A small outlet cover, 23 x 14.6 mm with 3 mm corners, closes over a connector on a flat plastic pad, and this part keeps dust and splashes out of the joint. Taking the cover's centre as datum, with y toward the motor's flange, its two screws stand at (8.5, -4.3) and (-8.5, 4.3) in corner recesses of 5 mm, where feet on the cover stop it 1.2 mm above the pad; the connector's socket, 7.6 mm wide over its barbs and 5.1 mm high, comes through at y = -0.7. The place may reach 100 °C, and 5,000 are needed each year.

Both faces are flat and nothing has to stand up from the sheet, so a steel-rule die cuts this gasket from 1.5 mm FKM. The cover's feet squeeze it to 1.2 mm, a 20 % squeeze that does not depend on how hard the screws are tightened.

The outline follows the cover. Two opposite corners are cut away, 0.1 mm a side wider than the recesses, so that the feet stand on the pad and the screws lie outside the seal.

The opening is 8 x 5.6 mm, centred on the socket. It clears the barbs by 0.2 mm a side and the socket's height by 0.25 mm. That leaves its narrowest land, 2.1 mm across, beside one of the cut corners; a larger opening would eat into it. At least 3.8 mm remains to the front and rear edges. The opening's corners have a 0.8 mm radius so the rule can be bent.

The model, in CadQuery:

```python
"""Signal gasket."""

import math
import cadquery as cq

RESOLVER_PLUG_Z = 123.2
GASKET_T = 1.5
SIGNAL_COVER, SIGNAL_Z, SIGNAL_SCREW_AT, SIGNAL_RECESS_D = (23, 14.6, 53), 122.5, [(8.5, -4.3), (-8.5, 4.3)], 5
COVER_R = 3
SIGNAL_OPENING = (8, 5.6)


def screw_recesses(screws, d, corners, height):
    """Round each screw of a cover, open to its side, or to its side and its end."""
    return (
        cq.Workplane("XY")
        .pushPoints([(x + math.copysign(5, x), y + math.copysign(5, y) * corners) for x, y in screws])
        .rect(d + 10, d + 10 * corners)
        .extrude(height)
        .edges("|Z")
        .fillet(d / 2 - 0.2)
    )


opening = (
    cq.Workplane("XY")
    .center(0, SIGNAL_Z - RESOLVER_PLUG_Z)
    .rect(*SIGNAL_OPENING)
    .extrude(GASKET_T)
    .edges("|Z")
    .fillet(0.8)
)

gasket = (
    cq.Workplane("XY")
    .rect(*SIGNAL_COVER[:2])
    .extrude(GASKET_T)
    .edges("|Z")
    .fillet(COVER_R)
    .cut(screw_recesses(SIGNAL_SCREW_AT, SIGNAL_RECESS_D + 0.2, True, GASKET_T))
    .cut(opening)
)

result = gasket
```
